The travel of a horn's tuning slide is limited by a 3.5 mm rod that runs parallel to the slide's tubes, 15 mm from centre to centre. Two identical lugs carry it. One sits on the moving part and is fixed to the rod; the other sits on the fixed part and lets the rod slide through. Both tubes are 16.2 mm outside, with thin walls that can't be drilled. A collar, 10 mm across and with a rubber ring, lands on the guiding lug with up to 82 N along the rod. The rod must never bind, even with a little dirt and damp. Two per horn makes 600 a year. They should match a silver-coloured body.

Since the tube can't be drilled, the lug has to hold by solder alone, and the load tries to peel it off. Its height along the tube is what resists that. I mill it from 6 mm nickel silver plate, with a hollow of 8.13 mm radius that leaves 0.03 mm for solder.

The seat is 13.8 mm wide, or 0.85 of the tube's diameter. At the full diameter its two horns would run out to a feather edge. The collar's 82 N acts 6.9 mm from the tube's surface, which gives about 7 MPa of peeling stress at the edge of the solder.

The rod's hole is 3.7 mm. That is 0.1 mm of room a side, so the guide doesn't bind, and in the other lug solder fills it. The nose round the hole is 8 mm across, with 2.1 mm of metal. The lug is tumbled and silver plated.

The model, in CadQuery:

```python
"""Rod lug."""

import math

import cadquery as cq

SEAM = 0.03
MAIN_SLEEVE = 16.2
LUG_T, LUG_WRAP = 6, 0.85  # a lug's seat is this share of its tube's diameter wide
LUG_R = 4
STOP_ROD_D = 3.5
STOP_REACH = 15


def lug(d, reach, hole):
    """It stands astride a tube of diameter d, which lies at x = -reach."""
    x, y = d / 2 + 3 - reach, LUG_WRAP * d / 2
    # the sides run straight to 3 mm beyond the tube; from there the flanks run tangent to the round nose
    a = math.atan2(y, x) - math.acos(LUG_R / math.hypot(x, y))
    tx, ty = LUG_R * math.cos(a), LUG_R * math.sin(a)
    return (
        cq.Workplane("XY")
        .moveTo(-reach, -y)
        .lineTo(x, -y)
        .lineTo(tx, -ty)
        .threePointArc((LUG_R, 0), (tx, ty))
        .lineTo(x, y)
        .lineTo(-reach, y)
        .close()
        .extrude(-LUG_T)
        .moveTo(-reach, 0)
        .circle(d / 2 + SEAM)
        .moveTo(0, 0)
        .circle(hole / 2)
        .cutBlind(-LUG_T)
    )


result = lug(MAIN_SLEEVE, STOP_REACH, STOP_ROD_D + 0.2)
```
